- Takes the drive at 4 to 1 into the last pinion of a servo's gear train.
- Heights in mm from the shoulder of that last pinion, on which the wheel sits.
- Driver: a hardened steel pinion, 12 teeth, module 0.3, 20°, shifted out by 0.3 module; axis 9 away; full teeth from −0.6 to 1.9.
- Last pinion: case-hardened steel, 13 teeth, module 0.4, shifted out by 0.3 module, turned down to Ø5.5 from 0 to 1.9. Its end face at 1.9 must take the thrust.
- Worst load: 0.5 N m, which is 69 N along the teeth. About 420 rpm, greased.
- A shaft of Ø6.8 turns on an axis 11 away, opposite the driver.
- A gear's top face lies at −0.7.
- Make 50,000 a year.

The wheel can't be wider than 15.2 mm, or it would touch the shaft. Forty-eight teeth, shifted in by 0.3 module to suit the driver, give 14.82 mm and leave 0.19 mm.

I make it 1.8 mm thick, so that the last pinion's end stands 0.1 mm proud and takes the thrust. At the tooth roots that gives about 69 / (1.8 × 0.3 × 0.38) = 340 MPa, more than free-cutting brass holds. Case-hardened 16MnCr5 has the strength, and its flanks last against the hard driver.

The blank is a plain disc, turned, then broached from a 4.7 mm bore to the form of the pinion's low teeth, so that it ends up 0.03 mm loose on them after hardening. These teeth carry the 0.5 N m, so retaining compound only has to hold the wheel in place. A press fit won't do between two hard parts: 0.04 mm tight in each tooth pitch of 1.26 mm is a squeeze of 3%, and hard steel yields or cracks at about 1%. The compound cures in a nest that centres the wheel on the pinion's axis. Left to itself, the wheel could sit 0.015 mm off, and take 2 × 0.015 × tan 20° = 0.01 mm of the play between its teeth and the driver's. After hobbing and hardening the faces are ground flat. The teeth are 0.04 mm thin, to allow for scatter between the axes.

The model, in CadQuery:

```python
"""Third wheel."""

import math
import cadquery as cq

MIDDLE_MODULE, MIDDLE_WHEEL, MIDDLE_SHIFT = 0.3, 48, 0.3
OUTPUT_MODULE, OUTPUT_PINION, OUTPUT_SHIFT = 0.4, 13, 0.3
PRESSURE_ANGLE = 20
BACKLASH = 0.015
WHEEL_BACKLASH = 0.04
THIRD_WHEEL_H = 1.8
BOND_PLAY = 0.03  # after hardening, for retaining compound: two hard parts can't be pressed together
THIRD_STUB = 5.5
THIRD_PILOT = 4.7


def tip_d(module, teeth, shift):
    return module * (teeth + 2 + 2 * shift)


def tooth_gaps(module, teeth, shift, thinning, height):
    """The gaps between involute teeth, with a tooth on +x."""
    angle, pitch_r = math.radians(PRESSURE_ANGLE), module * teeth / 2
    base_r, root_r = pitch_r * math.cos(angle), pitch_r - module * (1.25 - shift)
    end_r = tip_d(module, teeth, shift) / 2 + 0.1 * module
    mid_r = (2 * base_r + end_r) / 3
    thickness = module * (math.pi / 2 + 2 * shift * math.tan(angle)) - thinning

    def flank(r, side):
        roll = math.acos(min(base_r / r, 1))
        half_gap = (
            math.pi / teeth
            - thickness / (2 * pitch_r)
            - (math.tan(angle) - angle)
            + (math.tan(roll) - roll)
        )
        return r * math.cos(half_gap), side * r * math.sin(half_gap)

    gap = (
        cq.Workplane("XY")
        .moveTo(*flank(root_r, 1))
        .lineTo(*flank(base_r, 1))
        .threePointArc(flank(mid_r, 1), flank(end_r, 1))
        .lineTo(end_r + module, 0)
        .lineTo(*flank(end_r, -1))
        .threePointArc(flank(mid_r, -1), flank(base_r, -1))
        .lineTo(*flank(root_r, -1))
        .close()
        .extrude(height)
        .val()
    )
    return (
        cq.Workplane("XY")
        .polarArray(0, 180 / teeth, 360, teeth)
        .eachpoint(lambda loc: gap.moved(loc))
    )


def pinion_seat(module, teeth, shift, stub, pilot, height):
    """The toothed hole in a wheel that its pinion's stub is bonded into."""
    gaps = tooth_gaps(module, teeth, shift, BACKLASH - BOND_PLAY, height)
    return (
        cq.Workplane("XY")
        .circle((stub + BOND_PLAY) / 2)
        .extrude(height)
        .cut(gaps)
        .union(cq.Workplane("XY").circle(pilot / 2).extrude(height))
    )


height = THIRD_WHEEL_H
seat = pinion_seat(OUTPUT_MODULE, OUTPUT_PINION, OUTPUT_SHIFT, THIRD_STUB, THIRD_PILOT, height)

wheel = (
    cq.Workplane("XY")
    .circle(tip_d(MIDDLE_MODULE, MIDDLE_WHEEL, -MIDDLE_SHIFT) / 2)
    .extrude(height)
    .cut(tooth_gaps(MIDDLE_MODULE, MIDDLE_WHEEL, -MIDDLE_SHIFT, WHEEL_BACKLASH, height))
    .cut(seat)
)

result = wheel
```
